- One of two upright bars that carry a work table over a fixed cover, on a carriage that runs beneath the cover.
- Datum: centre of the bar's foot, on the carriage.
- Carriage: 142 mm long; M4 threads through its 8 mm plate, 22 and 63 mm each way along the travel.
- Table: underside 25 mm above the datum; holes for M5 screws at 0 and 44 mm each way.
- Cover: its side runs 6 mm from the bar's centreline, for the whole stroke.
- Load: table and work weigh up to 180 N, perhaps all on one bar.
- The table comes off first, then the bar.
- Needed: 1,200 a year, for indoor use.

Flat bar of 6061-T6, 10 mm thick, passes the cover with 1 mm to spare. Sawn to 142 mm, it bears on the carriage's full length. At 180 N its stress is negligible, so the screws decide the rest.

Two rows would not fit in 10 mm, so both sets share the centreline and take turns: four M4 screws down into the carriage, three M5 threads up to the table, at least 19 mm apart. The M4 heads are sunk 12 mm. An M4 x 20 screw then has 13 mm in the bar and 7 mm in the carriage's thread. The 7.5 mm bores leave 1.25 mm of wall on each side, which is thin, but the solid lengths between the bores carry the table.

The M5 threads are 10 mm deep. After drilling, the bar is tumbled and anodised.

The part in CadQuery (millimetres):

```python
"""Saddle cheek. The origin is the centre of its top face, 25 mm above the datum at its foot."""

import math
import cadquery as cq

PITCH = {3: 0.5, 4: 0.7, 5: 0.8, 6: 1.0}
TAP_DRILL = {3: 2.5, 4: 3.3, 5: 4.2, 6: 5.0}
CLEARANCE = {3: 3.4, 4: 4.5, 5: 5.5, 6: 6.6}
COUNTERBORE = {3: 6, 4: 7.5, 5: 9.5, 6: 11}

CARRIAGE_Z = 33
Y_MOTOR = (0, 535, 99)
PLATE_L = 142
PLATE_T = 8
CHEEK_T = 10
TABLE_Z = 165
CHEEK_H = TABLE_Z - Y_MOTOR[2] - CARRIAGE_Z - PLATE_T
CHEEK_SCREWS = [(0, y) for y in (-63, -22, 22, 63)]
TABLE_SCREWS = [(0, y, 0) for y in (-44, 0, 44)]  # over each cheek


def threaded_hole(size, depth):
    """A tapped hole down from the origin, with the tap's run-out and the drill's point."""
    core = TAP_DRILL[size] / 2
    run_out = 2.5 * PITCH[size]
    tip = core / math.tan(math.radians(70))
    return (
        cq.Workplane("XZ")
        .polyline([
            (0, 0),
            (size / 2, 0),
            (size / 2, -depth),
            (core, -depth),
            (core, -depth - run_out),
            (0, -depth - run_out - tip),
        ])
        .close()
        .revolve(360, (0, 0), (0, 1))
    )


cheek = (
    cq.Workplane("XY")
    .box(CHEEK_T, PLATE_L, CHEEK_H)
    .translate((0, 0, -CHEEK_H / 2))
    .faces(">Z")
    .workplane(origin=(0, 0, 0))
    .pushPoints(CHEEK_SCREWS)
    .cboreHole(CLEARANCE[4], COUNTERBORE[4], 12)
)

thread = threaded_hole(5, 10)
for point in TABLE_SCREWS:
    cheek = cheek.cut(thread.translate(point))

result = cheek
```
